A round lid closes the well over a robot's shoulder drive. Something must seal the joint against grease from inside and dust from outside.

- Lid: flat aluminium, Ø150 × 3, held by four M3 countersunk screws on a 132 mm circle, 90° apart.
- Seat: a flat recess in the cast arm, Ø150.6 and 3.8 mm deep. The lid must end flush with the arm's top.
- The well inside the seat has a radius of 70. Four round bosses of radius 7 stand into it, one about each screw.
- The seal must survive mineral grease and repeated opening, and go in without glue.
- 400 a year.

With the lid flush, 3.8 − 3 = 0.8 mm is left for the seal. A 1 mm sheet is squeezed by 20%, enough to close a milled face under only four small screws.

NBR stands up to the grease. A flat ring can be cut from sheet in one stroke of a steel-rule die, holes included.

The ring is Ø150 outside, like the lid, so the recess locates it. The plain seat is only about 5 mm wide, but the screws stand further in, on their bosses. I make the hole a plain Ø120 circle, which brings the rubber in over the bosses and leaves 4.3 mm between each screw hole and the inner edge. Following the bosses' outline would save a little rubber and give a floppier ring. Four Ø3.4 holes pass the screws, which then hold the ring in place.

CAD program (build123d, mm):

```python
"""Lid gasket."""

import math
from build123d import *

CLEAR = {3: 3.4, 4: 4.5, 5: 5.5, 6: 6.6, 12: 13}
LID_R = 75
LID_SCREW_R = 66
GASKET_T = 1
GASKET_HOLE = 120


def polar(radius, count, start=0.0, centre=(0, 0)):
    return [(centre[0] + radius * math.cos(a), centre[1] + radius * math.sin(a)) for a in (math.radians(start + 360 * k / count) for k in range(count))]


LID_SCREWS = polar(LID_SCREW_R, 4)
UP = (Align.CENTER, Align.CENTER, Align.MIN)


def disc(d, z0, z1, at=((0, 0),), mode=Mode.ADD):
    with Locations(*[(x, y, min(z0, z1)) for x, y in at]):
        Cylinder(d / 2, abs(z1 - z0), align=UP, mode=mode)


def bore(d, z0, z1, at=((0, 0),)):
    disc(d, z0, z1, at, Mode.SUBTRACT)


with BuildPart() as gasket:
    disc(2 * LID_R, 0, GASKET_T)
    bore(GASKET_HOLE, 0, GASKET_T)
    bore(CLEAR[3], 0, GASKET_T, LID_SCREWS)

result = gasket.part
```
